A benchtop microcentrifuge spins capped 1.5 ml tubes lying flat, tips outward. This part carries a stack of them in an upright slot of the rotor and lifts out for loading. Heights are from the rotor's underside.

- Tubes: three, each with a 10.8 mm body, 13 mm rim and a cap 16.6 mm long over hinge and tab. The rims bear on the side facing the axis.
- Rotor slot: 14 mm wide, open outward and at both ends; rotor top at 60 mm.
- Guide groove across the slot: 19 mm wide and 1.7 mm thick radially, its inner face 19.9 mm from the axis, open at the top. Its foot is a 9.5 mm radius centred at 12 mm.
- Lid underside at 75.5 mm. Fingers need at least 4 mm of grip above the rotor.
- Load at 11,500 rpm: 500 N outward, own mass included; stress at most a third of yield.
- Empty mass 3.7 g, to balance whatever holder sits opposite.
- Wiped with detergent or 70% ethanol.
- 3,000 a year.

Three tubes and their carrier pull outward with 500 N across a 14 mm slot, so the part is a flat plate held by the groove's lips. It is blanked and pierced from 1.5 mm sheet, then tumbled and anodised.

- **Fit:** 18.6 mm wide, it has 0.2 mm of play at each side and in thickness. The foot is round like the groove's; a square one would stop about 7.7 mm higher.
- **Holes:** 11.1 mm clears the body by 0.3 mm and leaves the rim a seat. The 17 mm pitch keeps 0.4 mm between caps turned lengthwise.
- **Strength:** each hole's share is 167 N. Bending at the lowest hole is 83 N × 3.2 mm / 2.1 mm³, about 125 MPa. That is a quarter of 7075-T6's yield, but nearly half of 6061-T6's.
- **Height:** the plate stands 7.7 mm above the rotor. With 3.5 mm less it would be 0.27 g light, about 8 N out of balance at speed.

CAD program (CadQuery, mm):

```python
"""Wide holder.

The origin is on the face toward the axis, at the centre of the round foot, 11.7 mm above the rotor's underside when seated; y points up, z outward.
"""

import cadquery as cq

HOLDER_W, HOLDER_T, HOLDER_CORNER = 18.6, 1.5, 2  # edges inside the groove
WIDE_TOP = 56
WIDE_D, WIDE_HOLES = 11.1, [(0, 17 * i - 1) for i in range(3)]  # standard holes for 1.5 ml tubes
top = WIDE_TOP
d = WIDE_D
holes = WIDE_HOLES

slide = (
    cq.Workplane("XY")
    .moveTo(-HOLDER_W / 2, 0)
    .threePointArc((0, -HOLDER_W / 2), (HOLDER_W / 2, 0))
    .lineTo(HOLDER_W / 2, top)
    .lineTo(-HOLDER_W / 2, top)
    .close()
    .extrude(HOLDER_T)
    .edges("|Z and >Y")
    .fillet(HOLDER_CORNER)
    .faces(">Z")
    .workplane(origin=(0, 0, 0))
    .pushPoints(holes)
    .hole(d)
)

result = slide
```
